A motor drive of at most 65 kg is hung on M10 bolts that already stand in the wall. This part is the piece that hangs on the upper two.

Datum: wall face, cabinet's middle (x), cabinet's lower end (z).

- Bolts at x = ±100; once hung, they sit at z 852.5. Their heads are up to 20 mm across and must pass through from behind, after which the drive drops 20 mm.
- The two bolts may carry the whole weight: 65 kg x 9.81 / 2 = 320 N each.
- The cabinet's side lips lie on the wall from x = ±143 outward and are 1.5 mm thick.
- The back plate's rear face is 1.5 mm from the wall and ends at z 865. Above z 819 it is cut away from x 77 to 130 on both sides.
- Water runs between the sheets.
- Quantity: 2,000 a year.

Heads that are already in the wall call for keyholes. Each has a 22 mm entry at z 832.5, which passes a 20 mm head with 1 mm all round, and an 11 mm slot that rises 20 mm to the bolt's final place.

The flange is a flat sheet, 285 x 80 mm, laser cut. It is 1.5 mm thick like the side lips, so that all three lie flat on the wall, and it leaves 0.5 mm to each lip. Below the back plate's cut-outs the two sheets lap over 34 mm of height across the full width, which gives room for spot welds.

The thin sheet is strong enough. A bolt bears on 10 x 1.5 mm, so 320 N gives 21 MPa. Above each slot 7 mm of steel remains; sheared on both sides, 320 / (2 x 7 x 1.5) is 15 MPa.

Galvanised DX51D protects the laps, where the later powder coat does not reach.

The model, in build123d:

```python
"""Top flange. Two keyholes for M10 wall bolts.

The origin lies on the wall face, in the middle of the cabinet's upper end (z 865 in the brief).
X points to the right, Y up and Z out from the wall.
"""

from build123d import *

def grid(xs, zs):
    return [(x, z) for z in zs for x in xs]


def pair(offset, middle=0):
    return (middle - offset, middle + offset)


WIDTH = 330
HEIGHT = 865
HALF = WIDTH / 2
SHEET, PLATE = 1.5, 3  # every bend has an inside radius of one thickness
INNER = HALF - SHEET
BOX_BOTTOM, BOX_TOP, SEAM = 30, 830, 457
DUCT = 135  # depth of the air duct; the heat sink's face lies here
BAY = DUCT + SHEET  # back of the sealed compartment
RIM = 290
REAR_LIP = 22
WALL_BOLT_X = pair(100)  # M10 wall bolts
KEYHOLE, KEYHOLE_SLOT, KEYHOLE_Z = 22, 11, 832.5
WALL_BOLT_Z = (12.5, 852.5)
FLANGE_HEIGHT = 80
GUIDE = 27
GLAND_D = 233
FOAM_SET = 2
GLAND_PLATE_Z = BOX_BOTTOM - FOAM_SET - PLATE
COVER_GAP = 0.5
UPPER_SPAN, LOWER_SPAN = (SEAM + COVER_GAP, BOX_TOP), (BOX_BOTTOM, SEAM - COVER_GAP)
KEYPAD_Z = 562.5
BEZEL_FACE = 313
POCKET_FLOOR = 300
FOIL_SIZE, FOIL_BAR = (76, 46.5), 3
FOIL = 0.25
FOIL_Z = pair((FOIL_SIZE[1] + FOIL_BAR) / 2, KEYPAD_Z)  # keys, display
KEYS_Z = 543.5
BOARD = 1.6
KEYPAD_BOARD_FACE = 305.5
FAN_D = 80
TRAY_Z = 795
LEDGE_D = pair(35, FAN_D)
SINK_Z = 415
MODULE_HEIGHT = 30
INVERTER_Z = 350
BUS = DUCT + MODULE_HEIGHT  # level of every module, capacitor and choke terminal
CAN_Z = (108, 200)
BAR = 3
LINK = 2.5
FILM = 0.5
PLUS_LEVEL = BUS + LINK + FILM
TERMINAL_Z = 195
BLOCK_X = (-97.5, 0, 97.5)
SPACER = 50
SHIELD_SPACER = 55
SHELF_SHEET = 2.5
SHELF = BAY + SPACER  # underside of the terminal plate
SHELF_TOP = SHELF + SHELF_SHEET
BLOCK_HEIGHT = 17
RISER = 26
RISER_Z = (160, 240)
MOTOR_LEVEL = SHELF_TOP + BLOCK_HEIGHT
MAINS_LEVEL = MOTOR_LEVEL + RISER
LINK_GUARD_Z = (50, 167)
SHIELD_D = SHELF_TOP + SHIELD_SPACER
SHIELD_STEP = -39.5
DECK = SHELF_TOP + SPACER
DECK_HALF = 108
DECK_LEG_Z = 575
STIRRER = (56, 560)
GUARD = 2
DATUM = {
    "side": (HALF, HEIGHT / 2, 0), "back plate": (0, HEIGHT / 2, SHEET), "top flange": (0, HEIGHT, 0), "bottom flange": (0, 0, 0),
    "partition": (0, SINK_Z, DUCT), "roof": (0, BOX_TOP, DUCT), "floor": (0, BOX_BOTTOM, DUCT), "air guide": (0, BOX_BOTTOM, GUIDE),
    "earth rail": (0, BOX_BOTTOM + SHEET, SHELF), "fan ledge": (INNER, TRAY_Z, sum(LEDGE_D) / 2), "rail seat": (0, SEAM, RIM - 2 * SHEET),
    "cross rail": (0, SEAM, RIM), "grille": (0, BOX_BOTTOM, DUCT / 2), "gland plate": (0, GLAND_PLATE_Z, GLAND_D), "fan tray": (0, TRAY_Z, FAN_D),
    "upper cover": (0, sum(UPPER_SPAN) / 2, RIM), "lower cover": (0, sum(LOWER_SPAN) / 2, RIM),
    "bezel": (0, KEYPAD_Z, POCKET_FLOOR), "key foil": (0, FOIL_Z[0], BEZEL_FACE - FOIL), "display foil": (0, FOIL_Z[1], BEZEL_FACE - FOIL),
    "key mat": (0, KEYS_Z, KEYPAD_BOARD_FACE), "keypad board": (0, KEYPAD_Z, KEYPAD_BOARD_FACE - BOARD),
    "sink": (0, SINK_Z, DUCT), "minus plate": (0, INVERTER_Z, BUS), "middle plate": (0, sum(CAN_Z) / 2, BUS),
    "film": (0, INVERTER_Z, BUS + LINK), "plus plate": (0, INVERTER_Z, PLUS_LEVEL),
    "terminal plate": (0, TERMINAL_Z, SHELF), "riser": (BLOCK_X[0], TERMINAL_Z, SHELF_TOP), "shield": (0, TERMINAL_Z, SHIELD_D),
    "core case": (BLOCK_X[0], RISER_Z[1], MAINS_LEVEL + BAR / 2), "deck": (0, DECK_LEG_Z, DECK),
    "guard": (DECK_HALF, INVERTER_Z, DECK + SHEET), "filter guard": (SHIELD_STEP, INVERTER_Z, DECK + SHEET),
    "stirrer plate": (*STIRRER, DECK + SHEET), "link guard": (0, LINK_GUARD_Z[0], SHELF_TOP + GUARD / 2),
}
CUT = Mode.SUBTRACT


def front(datum, d=None):
    """Sketch in (x, z) at depth d; it extrudes toward the viewer."""
    return Plane((-datum[0], -datum[1], 0 if d is None else d - datum[2]), x_dir=(1, 0, 0), z_dir=(0, 0, 1))


def patch(us, vs, radius=0, mode=Mode.ADD):
    """A rectangle between two pairs of limits."""
    size = abs(us[1] - us[0]), abs(vs[1] - vs[0])
    with Locations((sum(us) / 2, sum(vs) / 2)):
        if radius:
            RectangleRounded(*size, radius, mode=mode)
        else:
            Rectangle(*size, mode=mode)


def holes(points, diameter, mode=CUT):
    with Locations(*points):
        Circle(diameter / 2, mode=mode)


with BuildPart() as flange:
    with BuildSketch(front(DATUM["top flange"])):
        patch(pair(HALF - REAR_LIP - 0.5), (HEIGHT - FLANGE_HEIGHT, HEIGHT), 1)
        holes(grid(WALL_BOLT_X, [KEYHOLE_Z]), KEYHOLE)
        with Locations(*grid(WALL_BOLT_X, [(KEYHOLE_Z + WALL_BOLT_Z[1]) / 2])):
            SlotCenterToCenter(WALL_BOLT_Z[1] - KEYHOLE_Z, KEYHOLE_SLOT, rotation=90, mode=CUT)
    extrude(amount=SHEET)

result = flange.part
```
